In a busbar crossover, a live bridge bar passes over a stack of conductors that stands between two steel channels. This part ties the channels together across the bridge and stops the bridge from sliding lengthwise. Sizes are in mm from the bridge's middle, heights from the channels' flanges.

- Flanges: flat from 17.5 to 61 either side of centre, with 6.1 holes at 70 along and 33.5 across. The channels are pressed onto the stack first, so the spacing across varies by a few tenths.
- Bridge: 104.5 x 27.5 over its 0.25 epoxy coat, standing 1.75 above the flanges, at 690 V.
- Two stops, 12 wide, are bonded underneath on the centreline, from 52.75 to 75.5.
- Room: 184 long and 9 high, fastener heads included.
- Load: a 74 kA fault peak pulls the channels apart with about 2.7 kN here.
- Place: inside a closed, warm steel box.
- Quantity: 800 a year.

The part has to pull like a strap and insulate like a cover. A steel strap would leave only the bridge's 0.25 mm coat between 690 V and earth. I chose GPO-3 glass-polyester laminate, 6 mm thick, routed from sheet.

A pocket 105.5 x 35 and 2 mm deep takes the bridge. It leaves 0.5 mm at each end, so the bridge is held lengthwise, and 0.25 mm above it. The extra width keeps the pocket's 4 mm corner radii away from the bridge's square corners. Over the bridge 4 mm of laminate remains.

Two rivets on each side share the 2.7 kN. Each presses on 6 x 6 mm of laminate with 1,350 N, about 38 MPa. Their holes lie 14.5 mm from the edge they pull towards. The holes are 7 mm for 6 mm rivets, which takes up the varying channel spacing.

At 180 x 96 mm the brace ends 2 mm short of the room at each end. With rivet heads 2 mm high it stands 8 mm above the flanges.

The model, in build123d:

```python
"""Brace."""

from build123d import *

SHEET = 1.5
HEIGHT = 140
ROW_Y = 33.5
BAR_T = 6
BAR_H = 120
EPOXY = 0.25
FILM = 0.25
OUTER_LAP = 104
BRIDGE_T = 10
BRACE_L, BRACE_W, BRACE_T, BRACE_PITCH, BRACE_HOLE = 180, 96, 6, 140, 7
WRAP = EPOXY + FILM
STACK_PITCH = BAR_T + 2 * WRAP
FLANGE_Z = HEIGHT / 2 - SHEET  # outer face of a channel's flange
BRIDGE_W = 3 * STACK_PITCH + BAR_T
POCKET_L, POCKET_W, POCKET_DEPTH = OUTER_LAP + 1.5, BRIDGE_W + 8, BAR_H / 2 + BRIDGE_T + 2 * EPOXY - FLANGE_Z
BOTH = (1, -1)
BRACE_RIVETS = [(e * BRACE_PITCH / 2, s * ROW_Y) for s in BOTH for e in BOTH]

with BuildPart() as brace:
    with BuildSketch():
        RectangleRounded(BRACE_L, BRACE_W, 5)
        with Locations(BRACE_RIVETS):
            Circle(BRACE_HOLE / 2, mode=Mode.SUBTRACT)
    extrude(amount=BRACE_T)
    with BuildSketch():
        RectangleRounded(POCKET_L, POCKET_W, 4)
    extrude(amount=POCKET_DEPTH, mode=Mode.SUBTRACT)

result = brace.part
```
